On top of a bearing housing, a spacer ring of 100 mm outside diameter surrounds the bearing nut. This piece closes the ring against dirt and also stops the fixed half of a rotary air union from turning with the shaft. That half is a hexagon, 36 mm across flats, standing upright on the common axis. Three M5 screws with 8.5 mm heads come down outside the ring on a 108 mm circle and clamp the stack to the housing. The whole goes up through a 140 mm hole in the ceiling steel. Only the union's seal friction and the pull of its hose act on it. 60 a year.

One flat plate can do both jobs if its middle hole is the spanner. I laser-cut a 118 mm disc from 3 mm S235 and zinc it. It covers the ring, carries the screw heads and passes the 140 mm hole with 11 mm to spare all round.

The hole is a hexagon 36.4 mm across flats. The 0.4 mm of play lets the plate slide down over the union and leaves the union to centre itself on its shaft, while the flats still hold it against turning.

A closed 5.5 mm hole on the 108 mm circle would leave only 2.25 mm of metal at the rim. I make the three screw holes short radial slots that run out through the edge instead.

The part in FreeCAD (millimetres):

```python
"""Top cover."""

import math

import FreeCAD as App
import Part
from FreeCAD import Vector

HOUSING_D = 120
HOUSING_PCD = 108
COVER_T = 3
UNION_AF = 36
CLEAR = {3: 3.4, 4: 4.5, 5: 5.5, 6: 6.6, 8: 9, 10: 11, 12: 13.5, 16: 17.5}

up = Vector(0, 0, COVER_T)

cover = Part.makeCylinder(HOUSING_D / 2 - 1, COVER_T)

# keeps the union from turning
hex_r = (UNION_AF / 2 + 0.2) / math.cos(math.radians(30))
corners = [
    Vector(hex_r * math.cos(math.radians(60 * i)), hex_r * math.sin(math.radians(60 * i)), 0)
    for i in range(6)
]
hexagon = Part.Face(Part.makePolygon(corners + [corners[0]])).extrude(up)

# radial screw slots, open at the rim
r = CLEAR[5] / 2
x1 = HOUSING_PCD / 2 + 2 - 4 / 2
x2 = HOUSING_PCD / 2 + 2 + 4 / 2
outline = Part.Wire([
    Part.LineSegment(Vector(x1, -r, 0), Vector(x2, -r, 0)).toShape(),
    Part.Arc(Vector(x2, -r, 0), Vector(x2 + r, 0, 0), Vector(x2, r, 0)).toShape(),
    Part.LineSegment(Vector(x2, r, 0), Vector(x1, r, 0)).toShape(),
    Part.Arc(Vector(x1, r, 0), Vector(x1 - r, 0, 0), Vector(x1, -r, 0)).toShape(),
])
slot = Part.Face(outline).extrude(up)

cover = cover.cut(hexagon)
for i in range(3):
    cover = cover.cut(slot.rotated(Vector(0, 0, 0), Vector(0, 0, 1), 120 * i))

result = cover.removeSplitter()
Part.show(result)
```
